An operator's touchscreen sits in a sloping panel on a machine's deck, and you are designing the housing under it. Measure from the middle of the housing's front lower edge: x right, y rearward, z up.

The panel is a flat sheet, 158 mm wide and 145 mm long. It starts at y = 0, z = 46 and rises rearward at 18 degrees to y = 138. Six M3 screws go through it at x = 0 and ±64, 8 mm from its front and rear edges. The screen reaches 26 mm below its top face. Flat side cheeks, 1.5 mm thick, close the ends within the panel's width.

The deck has M3 threads at x = ±68, y = 35 and 100, and an opening of 120 x 94 mm centred at y = 69, through which a technician reaches plugs below. Allow for a hand leaning with 100 N. We build 200 a year.

Front, floor and back are one strip of 1.5 mm DC01, laser-cut and given four bends. At 200 a year that needs no special tools. The strip is 155 mm wide, so that with a cheek welded on each end it matches the panel's 158 mm. It is then powder coated.

The first two bends turn 14 mm flanges inward along the 18 degree slope, and the panel lies on them. The two bends at the floor follow: if they came first, the floor would swing into the press brake's punch or ram as the flanges are turned. The sheet is too thin for a useful M3 thread, so the flanges have 4.2 mm holes for clinch nuts.

If the whole 100 N bears on one flange at its screw line, 8 mm from the edge, the stress at the bend is 800 / (155 x 1.5² / 6) = 14 MPa.

The floor repeats the deck's 120 x 94 mm opening and has four clearance holes beside it, reached before the panel goes on.

CAD program (CadQuery, mm):

```python
"""Console body."""

import math
import cadquery as cq

CLEAR = {3: 3.4, 4: 4.5, 5: 5.5, 6: 6.6}
SHEET, BEND_R = 1.5, 1.5  # painted covers
CLINCH_HOLE = 4.2
CONSOLE_W = 158
CONSOLE_D = 138
CONSOLE_H = 46
CONSOLE_SLOPE = 18
CONSOLE_FLANGE = 14
PANEL_L = CONSOLE_D / math.cos(math.radians(CONSOLE_SLOPE))
PANEL_SCREW_X, PANEL_SCREW_IN, CONSOLE_SCREW = (-64, 0, 64), 8, (68, (35, 100))
CONSOLE_WAY = (120, 94)  # through the console's floor and the deck, to the interface board's plugs


def both(value):
    return (-value, value)


def grid(us, vs):
    return [(u, v) for u in us for v in vs]


PANEL_HOLES = grid(PANEL_SCREW_X, (PANEL_SCREW_IN, PANEL_L - PANEL_SCREW_IN))
CONSOLE_HOLES = grid(both(CONSOLE_SCREW[0]), CONSOLE_SCREW[1])
RISE, RUN = math.sin(math.radians(CONSOLE_SLOPE)), math.cos(math.radians(CONSOLE_SLOPE))
PANEL_ON_CONSOLE = cq.Plane(origin=(0, 0, CONSOLE_H), xDir=(1, 0, 0), normal=(0, -RISE, RUN))
CONSOLE_BACK = CONSOLE_H + PANEL_L * RISE

# A bent sleeve, open at both sides
body = (
    cq.Workplane("YZ")
    .polyline([(0, CONSOLE_H), (0, 0), (CONSOLE_D, 0), (CONSOLE_D, CONSOLE_BACK)])
    .close()
    .extrude(CONSOLE_W / 2 - SHEET, both=True)
    .edges("|X")
    .fillet(BEND_R + SHEET)
    .faces("<X or >X")
    .shell(-SHEET)
)

# The sloping top is open between its two flanges
opening = (
    cq.Workplane(PANEL_ON_CONSOLE)
    .center(0, PANEL_L / 2)
    .rect(CONSOLE_W, PANEL_L - 2 * CONSOLE_FLANGE)
    .extrude(-2 * SHEET)
)
panel_holes = cq.Workplane(PANEL_ON_CONSOLE).pushPoints(PANEL_HOLES).circle(CLINCH_HOLE / 2).extrude(-SHEET)
console_holes = cq.Workplane("XY").pushPoints(CONSOLE_HOLES).circle(CLEAR[3] / 2).extrude(SHEET)
way = (
    cq.Workplane("XY")
    .center(0, CONSOLE_D / 2)
    .rect(*CONSOLE_WAY)
    .extrude(SHEET)
    .edges("|Z")
    .fillet(8)
)

result = body.cut(opening).cut(panel_holes).cut(console_holes).cut(way)
```
